Job: the large gear between a robot's base motor and its hollow reducer of 32.54:1. The motor's pinion has 19 teeth, module 1.5, pressure angle 20°, and runs 66.75 mm from the reducer's axis. Its teeth are thinned by 0.1 mm.

The gear sits on the reducer's input sleeve. Taking the sleeve's shoulder as datum, there is a Ø54 journal above it and six M4 threads in the shoulder on Ø66. The pinion's teeth reach from 1 mm below the shoulder to 13 mm above it. A bearing begins 25 mm above the shoulder, and screw heads must stay below it. The surrounding room has a radius of 88.

The motor peaks at 7.2 N m and turns at up to 3,000 rpm in both directions, with frequent reversals. The gears run in the reducer's grease. The pinion lifts out with its motor, but the wheel cannot be reached without taking the robot off its base, so they should last as long as the reducer. Play in the mesh shows at the torch; keep it small. 300 a year.

Centre distance and pinion fix the tooth count: 2 × 66.75 / 1.5 − 19 = 70. At the motor's peak the wheel carries 7.2 × 70/19 = 26.5 N m, or 505 N at its 52.5 mm pitch radius. Over a 12 mm face that bends the teeth with about 505 / (12 × 1.5 × 0.43) = 65 MPa. Strength is not the issue; wear over years of reversing is. I therefore use 16MnCr5, hobbed and case-hardened, with the bore ground afterwards so that it runs true on the journal.

The 12 mm width lies within the pinion's 14 mm, so small errors in height lose no contact. The teeth are thinned by 0.1 mm for running play; with the pinion's 0.1 mm that makes 0.2 mm in the mesh. At the torch that is 0.2 / 52.5 / 32.54 × 1,000 = 0.12 mm per metre of reach, little beside a welding wire of about 1 mm.

The body is a plain disc with a Ø54 bore and six Ø4.5 holes on Ø66. It leaves 3.75 mm between holes and bore and 15 mm between holes and tooth roots. M4 heads on top end 16 mm above the shoulder, 9 mm short of the bearing.

CAD program (FreeCAD, mm):

```python
"""J1 wheel."""

import math
import FreeCAD as App
import Part
from FreeCAD import Vector

LEAD_IN = 0.5
CLEARANCE = {3: 3.4, 4: 4.5, 5: 5.5, 6: 6.6, 8: 9, 10: 11, 16: 18}


def polar(radius, angle):
    return radius * math.cos(math.radians(angle)), radius * math.sin(math.radians(angle))


def ring(circle, count):
    """Points on a bolt circle, half a pitch off x."""
    return [polar(circle / 2, 180 / count + 360 * k / count) for k in range(count)]


MODULE = 1.5
WHEEL_TEETH = 70
BACKLASH = 0.1
WHEEL_WIDTH = 12
WHEEL_BORE = 54


def through(d, low, high):
    """A bore with a lead-in at each end, listed downward."""
    return [(d / 2 + LEAD_IN, high), (d / 2, high - LEAD_IN), (d / 2, low + LEAD_IN), (d / 2 + LEAD_IN, low)]


def tip_radius(teeth):
    return MODULE * (teeth + 2) / 2


def gear_outline(teeth):
    """Involute teeth of 20 degrees, one of them on +x."""
    pitch_r, tip, pressure = MODULE * teeth / 2, tip_radius(teeth), math.radians(20)
    base, root = pitch_r * math.cos(pressure), pitch_r - 1.25 * MODULE

    def half(r):
        a = math.acos(min(base / r, 1))
        return math.degrees((math.pi * MODULE / 2 - BACKLASH) / (2 * pitch_r) + math.tan(pressure) - pressure - math.tan(a) + a)

    def at(r, side, turn):
        return Vector(*polar(r, turn + side * half(r)), 0)

    edges = []
    middle = (root + tip) / 2
    for k in range(teeth):
        turn, following = 360 * k / teeth, 360 * (k + 1) / teeth
        gap = 360 * (k + 0.5) / teeth
        edges += [
            Part.Arc(at(root, -1, turn), at(middle, -1, turn), at(tip, -1, turn)).toShape(),
            Part.Arc(at(tip, -1, turn), at(tip, 0, turn), at(tip, 1, turn)).toShape(),
            Part.Arc(at(tip, 1, turn), at(middle, 1, turn), at(root, 1, turn)).toShape(),
            Part.Arc(at(root, 1, turn), at(root, 0, gap), at(root, -1, following)).toShape(),
        ]
    return Part.Face(Part.Wire(edges))


# The chamfer cones run on past the tips, and the seam lies in a tooth gap
tip = tip_radius(WHEEL_TEETH)
outside = [
    (tip - LEAD_IN, 0),
    (tip + 1, LEAD_IN + 1),
    (tip + 1, WHEEL_WIDTH - LEAD_IN - 1),
    (tip - LEAD_IN, WHEEL_WIDTH),
]
points = [Vector(r, 0, z) for r, z in outside + through(WHEEL_BORE, 0, WHEEL_WIDTH)]
blank = Part.Face(Part.makePolygon(points + points[:1])).revolve(Vector(0, 0, 0), Vector(0, 0, 1), 360)
blank.rotate(Vector(0, 0, 0), Vector(0, 0, 1), 180 / WHEEL_TEETH)

teeth = gear_outline(WHEEL_TEETH).extrude(Vector(0, 0, WHEEL_WIDTH))
wheel = teeth.common(blank)

WHEEL_SCREWS = [
    Part.makeCylinder(CLEARANCE[4] / 2, WHEEL_WIDTH + 2, Vector(x, y, -1))
    for x, y in ring(66, 6)
]

result = wheel.cut(WHEEL_SCREWS)
Part.show(result)
```
